Near half of a pool cleaner's body: it gives the hand a handle, steadies the tubes and holds the trim weights. 30,000 a year.

Datum: mid-plane, above the foot's centre, 41 mm over the floor; u rises at 45°, v is square to it, upward.
- Two tubes: 30 across, v ±22, u 102 to 492.
- V-shaped valve chamber: stands out through the side, tip at u 100, 53 wide, each flank at 21.5° to u. The tip is blunt, 13.6 along v before its corners are rounded to 6 mm. Its round ducts to the tubes, at v ±22, are 32 across, and their sockets 35.2, up to u 118.
- Junction on the tubes' upper ends: from u 478, up to 80.4 × 36.4. From u 504.6 the ball's collar, 91 × 47, surrounds it.
- Ball, 100 × 124, centred at u 554.
- Steel bar 58 × 15 × 30 at (70, −46.5).
- Foam float, cut to suit: u 335 to 502, above v 46.
- Far shell: sockets 1.4 deep at (112, −50), (130, 0), (190, 0), (146, −74), (250, −85), (289, 62), (470, 76), (385, 0), (462, 0). The one at (289, 62) is 7.2 round, the others 8.4 × 7.4 slots. 3.5 mm screws reach 9 mm past the seam.

A disc turns below: up to 21 mm over the floor beneath the body's heel, and up to 36 mm at its rim, 200 from its centre. Between disc and heel lies the valve chamber's round foot flange, 110 across, its top 25 mm over the floor. The body floods and must not trap air. Sun, chlorine.

A large, visible, hollow piece that lies in the sun calls for injection-moulded ASA, with a 2.5 mm wall and 3° of draft on the skin.

The outside is a spine over the tubes, a handle above and a loop below. Five ribs, 1.3 mm thick, cradle the tubes with 0.1 mm of play. More ribs form a pocket that keeps the steel bar in place.

Nine bosses, 7 mm across with 2.8 mm pilot holes, take the screws. Each boss stands 1.4 mm through the seam into its socket. The round socket at (289, 62) sets the position; the slots allow for moulding shrinkage.

A V-shaped notch clears the valve chamber by 0.3 mm. The upper end is cut to an arc, and the ball's back dips into it. Water enters round the tubes, and a small slot in the seam at the top of the handle lets the air out.

The part in CadQuery (millimetres):

```python
"""Near shell."""

import math
import cadquery as cq

HEAD_U = 548
WALL, DRAFT, LEAST_DRAFT = 2.5, 1, 0.6
PLAY = 0.2  # between moulded pieces
REACH = 200  # of cuts that go right through
PIVOT_U = 90
SEAT_ANGLE = 21.5
VEE_R = 10
VEE_CORNER = 6
VEE_W = 26.5
TUBE_D, TUBE_WALL, TUBE_V, TUBE_U, TUBE_L = 30, 1.5, 22, 102, 390
SKIN_DRAFT = 3
SPINE = [(10, -30, -22, 25, 35, 24, 19), (26, -46, -38, 32, 42, 24, 19), (42, -62, -52, 36, 48, 24, 18), (56, -68, -56, 38, 51, 24, 16),
         (72, -66, -49, 39, 52, 24, 15), (95, -59, -35, 39, 52, 24, 15), (125, -46, -21, 38, 50, 24, 15), (155, -32, -10, 38, 47, 24.5, 15),
         (190, -17, 0, 37, 46, 25, 15), (225, -6, 7, 36, 45, 25, 15), (260, 1, 12, 36, 44, 25, 16), (295, 3, 14, 36, 44, 25, 16),
         (322, 1, 14, 36, 44, 25, 16.5), (350, -6, 13, 36, 44, 25, 16.5), (385, -7, 11, 36, 45, 25.5, 15.5), (420, -10, 5, 35, 46, 26.5, 16),
         (460, -20, -3, 33, 49, 29, 18), (495, -33, -11, 31, 52, 31.5, 19), (532, -43, -16, 30, 55, 33.5, 19)]
HANDLE = [(345, 32, 238, 32, 14, 0.5, 0.85), (325, 44, 253, 44, 14, 0.5, 0.85), (310, 55, 264, 57, 13.5, 0.5, 0.8), (302, 67, 276, 75, 13, 0.5, 0.7),
          (302, 75, 279, 89, 13, 0.5, 0.62), (305, 80, 279, 101, 13, 0.5, 0.58), (311, 85, 291, 106, 13, 0.5, 0.58), (327, 92, 320, 112, 13, 0.5, 0.58),
          (357, 96, 357, 116, 13.5, 0.5, 0.58), (385, 94, 392, 116, 15.5, 0.5, 0.58), (406, 88, 430, 113, 20, 0.48, 0.56), (418, 80, 475, 107, 24, 0.45, 0.54),
          (423, 75, 515, 98, 25.5, 0.42, 0.52), (425, 72, 534, 87, 25.5, 0.39, 0.5), (427, 68, 520, 76, 25, 0.43, 0.53), (429, 62, 506, 65, 24, 0.5, 0.56),
          (430, 54, 507, 55, 21.5, 0.5, 0.6), (427, 44, 515, 44, 17.5, 0.5, 0.65), (418, 32, 520, 32, 14, 0.5, 0.7)]
LOOP = [(225, 14, 66, -46, 18.5, 8, 9, 0.8), (200, -8, 84, -58, 18.5, 8, 9, 0.8), (173, -25, 104, -62, 18.5, 8, 8, 0.8), (158, -41, 119, -69, 18.5, 8, 8, 0.8),
        (155, -53, 125, -85, 19, 9, 10, 0.75), (158, -62, 125, -108, 22, 10, 14, 0.72), (166, -70, 139, -122, 22.5, 11, 14, 0.72), (180, -75, 172, -124, 22.5, 11, 13, 0.72),
        (205, -77, 210, -117, 21.5, 11, 12, 0.72), (235, -73, 248, -102, 18, 10, 10, 0.72), (268, -63, 282, -84, 16, 8, 8, 0.74), (305, -48, 320, -63, 17.5, 7, 7, 0.8),
        (330, -33, 355, -46, 19, 7, 7, 0.85), (343, -17, 395, -30, 19, 7, 9, 0.85), (344, -5, 430, -21, 19.5, 7, 12, 0.85), (358, 12, 448, -23, 20, 7, 12, 0.85),
        (410, 16, 464, -31, 21, 7, 10, 0.85), (455, 14, 478, -44, 23, 7, 11, 0.8), (480, 12, 490, -51, 25, 7, 16, 0.75), (505, 12, 508, -53, 26.5, 7, 22, 0.72),
        (538, 12, 538, -55, 28, 7, 28, 0.7)]
SHELL_START, NOTCH_PLAY, CUP_U, CUP_R = 19, 0.3, 512, 105  # the cup's rim is an arc round the ball
SHELL_SCREWS = [(112, -50), (130, 0), (190, 0), (146, -74), (250, -85), (289, 62), (470, 76), (385, 0), (462, 0)]  # from the far side
BOSS_D = 7
PILOT_D = 2.8
DOWEL_H = 1.4  # each boss seats in its mate
CRADLES = [(119.2, -40, 42), (165, -16, 42), (290, 9, 40), (410, -12, 42), (476.5, -39, 44)]  # u, from v, to v
RIB_T, RIB_Z, TUBE_PLAY = 1.3, 2, 0.1
VENT_AT, VENT_SIZE = (512, 98), (4, 10, 2.4)  # lets the air out of the horn
BALLAST_AT, BALLAST_SIZE, BALLAST_RIBS = (70, -46.5), (58, 15, 30), (-20, 0, 20)  # in the heel
BALL_R = 50


def tan(angle):
    return math.tan(math.radians(angle))


def lean(height, angle=LEAST_DRAFT):
    """How far a drafted wall leans over its height."""
    return abs(height) * tan(angle)


def turned(points):
    """The solid of revolution about z of a (radius, z) outline."""
    return cq.Workplane("XZ").polyline(points).close().revolve(360, (0, 0, 0), (0, 1, 0))


def post(d, z0, z1, angle=LEAST_DRAFT):
    """A round post, d across at z0, that widens toward z1."""
    return turned([(0, z0), (d / 2, z0), (d / 2 + lean(z1 - z0, angle), z1), (0, z1)])


def block(length, width, z0, z1, angle=LEAST_DRAFT):
    """A rectangular post, length by width at z0, that widens toward z1."""
    more = 2 * lean(z1 - z0, angle)
    return (
        cq.Workplane("XY", origin=(0, 0, z0))
        .rect(length, width)
        .workplane(offset=z1 - z0)
        .rect(length + more, width + more)
        .loft()
    )


def placed(part, points):
    """Copies of a part at the given points."""
    return cq.Workplane("XY").pushPoints(points).eachpoint(lambda loc: part.val().moved(loc))


def slab(x0, x1, height=50):
    """All that lies between x0 and x1 above z = 0, drafted toward +z."""
    return (
        cq.Workplane("XZ")
        .polyline([(x0, 0), (x1, 0), (x1 - lean(height), height), (x0 + lean(height), height)])
        .close()
        .extrude(REACH, both=True)
    )


def blunt_wedge(radius, length, corner):
    """The valve chamber's V, with a flat tip between round corners."""
    tip = radius * tan(45 - SEAT_ANGLE / 2)
    wide = tip + (length + radius) * tan(SEAT_ANGLE)
    return (
        cq.Sketch()
        .polygon([(radius, tip), (-length, wide), (-length, -wide), (radius, -tip), (radius, tip)])
        .vertices(">X")
        .fillet(corner)
        .reset()
    )


def fair(rows):
    """Three rows for each given one, on smooth curves through them."""
    spans = [max(abs(q - p) for p, q in zip(a, b)) ** 0.75 for a, b in zip(rows, rows[1:])]
    rates = [[(q - p) / h for p, q in zip(a, b)] for a, b, h in zip(rows, rows[1:], spans)]
    slopes = [rates[0], *([(p * k + q * h) / (h + k) for p, q in zip(a, b)] for a, b, h, k in zip(rates, rates[1:], spans, spans[1:])), rates[-1]]
    return [[(1 + 2 * t) * (1 - t) ** 2 * a + t * (1 - t) ** 2 * h * p + t * t * (3 - 2 * t) * b + t * t * (t - 1) * h * q
             for a, b, p, q in zip(rows[k], rows[k + 1], slopes[k], slopes[k + 1])] for k, h in enumerate(spans) for t in (0, 1 / 3, 2 / 3)] + [rows[-1]]


def arch(a, b, path):
    """A section that stands on the line a to b. path: (distance from a, height); a third number makes the point a corner, rounded off that fully."""
    points = [(a + (b - a).normalized() * p[0] + cq.Vector(0, 0, p[1]), p[2:]) for p in path]
    edges = []
    for (p, rounded), (q, full), (r, _) in zip(points, points[1:] + points[:1], points[2:] + points[:2]):
        if full:
            edges.append(cq.Edge.makeBezier([p, p + (q - p) * full[0], r + (q - r) * full[0], r]))
        elif not rounded:
            edges.append(cq.Edge.makeLine(p, q))
    return cq.Wire.assembleEdges(edges)


def band(rows, ends, path, wall):
    """A loft between two outlines, above z = 0; with wall, the room inside it, which runs on past z = 0."""
    rows = fair(rows)
    lines, sections = [[cq.Vector(*p) for p in ends(*row)] for row in rows], []
    for k, (a, b) in enumerate(lines):
        before, after = lines[max(k - 1, 0)], lines[min(k + 1, len(lines) - 1)]
        slant = [1 / max(abs((q - p).normalized().cross((b - a).normalized()).z), 0.3) for p, q in zip(before, after)]
        foot, under = (wall * slant[0], (b - a).Length - wall * slant[1]), -1 - wall / 2
        side = lambda end, z: foot[end] + (1 - 2 * end) * z * slant[end] * tan(SKIN_DRAFT)
        sections.append(arch(a, b, [(side(0, under), under), *path(side, (b - a).Length, *rows[k]), (side(1, under), under)]))
    above = cq.Workplane("XY", origin=(0, 0, -wall / 3)).box(4 * HEAD_U, 4 * HEAD_U, REACH, centered=(True, True, False))
    return cq.Workplane(obj=cq.Solid.makeLoft(sections)).intersect(above)


def spine(wall=0):
    """Flat sides over the tubes, bevelled below and round at the shoulder."""
    def path(side, length, u, low, crease, shoulder, high, width, height):
        (s0, z0), (s1, z1) = (side(0, height), height - 0.6 * wall), (crease - low + 0.3 * wall, width - wall)
        return [(s0, z0, 0.9), ((s0 + s1) / 2, (z0 + z1) / 2), (s1, z1, 0.8), (s1 + 4, z1), (shoulder - low - 0.4 * wall, z1), (side(1, z1), z1, 0.78)]
    return band(SPINE, lambda u, low, crease, shoulder, high, *_: ((u, low), (u, high)), path, wall)


def handle(wall=0):
    """Rear post, grip, bulb with its horn, and front post."""
    def path(side, length, ua, va, ub, vb, width, crest, full):
        z = width - wall
        return [(side(0, z), z, full), (crest * length, z), (side(1, z), z, full)]
    return band(HANDLE, lambda *row: (row[:2], row[2:4]), path, wall)


def loop(wall=0):
    """The lower loop with its bulge, and the chin under the ball."""
    def path(side, length, ua, va, ub, vb, width, inner, outer, full):
        z = width - wall
        return [(side(0, z), z, full), (inner + 0.3 * wall, z), (length - outer - 0.3 * wall, z), (side(1, z), z, full)]
    return band(LOOP, lambda *row: (row[:2], row[2:4]), path, wall)


def skin():
    """One half of the body as a solid, above z = 0."""
    more = lean(2 * VEE_W)
    notch = (  # the valve chamber stands out through a notch
        cq.Workplane("XY", origin=(PIVOT_U, 0, -1))
        .placeSketch(
            blunt_wedge(VEE_R + NOTCH_PLAY, PIVOT_U, VEE_CORNER + NOTCH_PLAY),
            blunt_wedge(VEE_R + NOTCH_PLAY + more, PIVOT_U, VEE_CORNER + NOTCH_PLAY + more).moved(cq.Location((0, 0, 2 * VEE_W))),
        )
        .loft()
    )
    cup = (
        post(2 * CUP_R, -1, BALL_R - 1, DRAFT)
        .intersect(cq.Workplane("XY").box(2 * REACH, 2 * SPINE[-1][4] + 10, 2 * REACH))
        .translate((CUP_U + CUP_R, 0, 0))
    )
    return (
        spine().add(handle()).add(loop()).combine()
        .intersect(slab(SHELL_START, HEAD_U))
        .cut(notch)
        .cut(cup)
    )


def rib(length):
    """A drafted rib along y that hangs from a shell's side."""
    return block(RIB_T, length, RIB_Z, RIB_Z + BALL_R)


def bare_room():
    """The inside of one half, less its cradles and the ballast's ribs, and with the ways of the tubes."""
    length, height, width = BALLAST_SIZE
    bed = (
        rib(length + 8)
        .rotate((0, 0, 0), (0, 0, 1), 90)
        .union(placed(rib(height + 10), [(x, 0) for x in BALLAST_RIBS]))
        .cut(block(length + 4 * PLAY, height + 2 * PLAY, width / 2 + PLAY, PLAY - width / 2))
    )
    room = spine(WALL).add(handle(WALL)).add(loop(WALL)).combine()
    for u, v0, v1 in CRADLES:
        room = room.cut(rib(v1 - v0).translate((u, (v0 + v1) / 2, 0)))
    room = room.cut(bed.translate((*BALLAST_AT, 0)))
    tubes = (
        cq.Workplane("YZ", origin=(TUBE_U, 0, 0))
        .pushPoints([(-TUBE_V, 0), (TUBE_V, 0)])
        .circle(TUBE_D / 2 + TUBE_PLAY)
        .extrude(TUBE_L)
    )
    chamber = (  # the heel's ribs give way to the valve chamber
        cq.Workplane("YZ", origin=(TUBE_U, -TUBE_V, 0))
        .circle(TUBE_D / 2 - TUBE_WALL + WALL + PLAY)
        .extrude(-(BALLAST_SIZE[0] + 2))
    )
    vent = block(*VENT_SIZE[:2], -1, VENT_SIZE[2] / 2, -SKIN_DRAFT).translate((*VENT_AT, 0))
    return room.union(tubes).union(chamber).union(vent)


def dowel(d):
    """The tip of a screw boss, which stands through the parting."""
    return turned([(PILOT_D / 2, 0), (PILOT_D / 2 + 0.4, -DOWEL_H), (d / 2 - 0.4, -DOWEL_H), (d / 2, 0.4 - DOWEL_H), (d / 2, 0)])


def shell_room():
    """The inside of the near shell, round its screw bosses; it lies above z = 0."""
    boss = post(BOSS_D, -5, 40).cut(post(PILOT_D - 2 * lean(40), 40, -5))
    return bare_room().cut(placed(boss, SHELL_SCREWS))


result = (
    skin()
    .cut(shell_room())
    .union(placed(dowel(BOSS_D), SHELL_SCREWS))
    .mirror("XY")
)
```
